Three insulated supply cores, 15 mm across, hang down to a switch's terminals and must be braced in case of a short circuit. Design the lower half of the clamp, which stands on a steel mounting plate; a matching cap closes it from above. The cores run side by side at a pitch of 40 mm, with their axes 67.5 mm above the plate. Two M6 bolts go through cap and clamp into nuts in the plate, 68 mm either side of the middle core. The pair also closes the upper end of a protective shroud that is 162 mm wide inside. A fault pushes an outer core sideways with about 200 N. The part stands beside live terminals at 400 V, so it must insulate and resist fire. One per cabinet makes 150 a year.

At 150 a year a plain block cut from plate is cheaper than anything with a tool. GPO-3, a glass-polyester laminate, insulates, resists tracking and fire, and is stiff enough to stand 67.5 mm high without ribs.

The block is 160 mm wide, which closes the shroud to within 1 mm a side, and 20 mm thick. Its upper edge lies exactly at the cores' axes, so each core rests in a half-round of 15 mm and the cap grips the other half. A sideways push of 200 N then bears on 20 x 7.5 mm, little more than 1 MPa.

The bolts pass through 6.6 mm holes along the full height, drilled from the edge in a jig. They leave 6.7 mm of laminate on both faces and 17 mm to the nearest core, so the earthed bolts stay well away from the phases. Outline and half-rounds are routed in one set-up, since they all run through the plate's thickness.

The model, in FreeCAD:

```python
"""Cable cleat."""

import FreeCAD as App
import Part
from FreeCAD import Vector

CLEAR = {3: 3.4, 4: 4.5, 5: 5.5, 6: 6.6, 8: 9, 10: 11, 12: 13.5}
ISOLATOR_POLE = 40
ISOLATOR_POLES = (-ISOLATOR_POLE, 0, ISOLATOR_POLE)
ISOLATOR_PAD = 60
CORE_CLEAT = (160, 20, 90)
CORE_CLEAT_BOLT = 68
CORE_D = 15
CORE_CLEAT_SPLIT = ISOLATOR_PAD + CORE_D / 2


def span(size, middle=0):
    return middle - size / 2, middle + size / 2


def block(x, y, z):
    """A box between the limits x, y and z."""
    return Part.makeBox(x[1] - x[0], y[1] - y[0], z[1] - z[0], Vector(x[0], y[0], z[0]))


def drill(shape, d, at, normal):
    """Holes square to a plane: through."""
    reach = max(CORE_CLEAT)
    holes = [Part.makeCylinder(d / 2, 2 * reach, p - normal * reach, normal) for p in at]
    return shape.cut(holes)


heights = (0, CORE_CLEAT_SPLIT)

part = block(*map(span, CORE_CLEAT[:2]), heights)
part = drill(part, CORE_D, [Vector(x, 0, CORE_CLEAT_SPLIT) for x in ISOLATOR_POLES], Vector(0, -1, 0))
part = drill(part, CLEAR[6], [Vector(s * CORE_CLEAT_BOLT, 0, 0) for s in (-1, 1)], Vector(0, 0, 1))

result = part
Part.show(result)
```
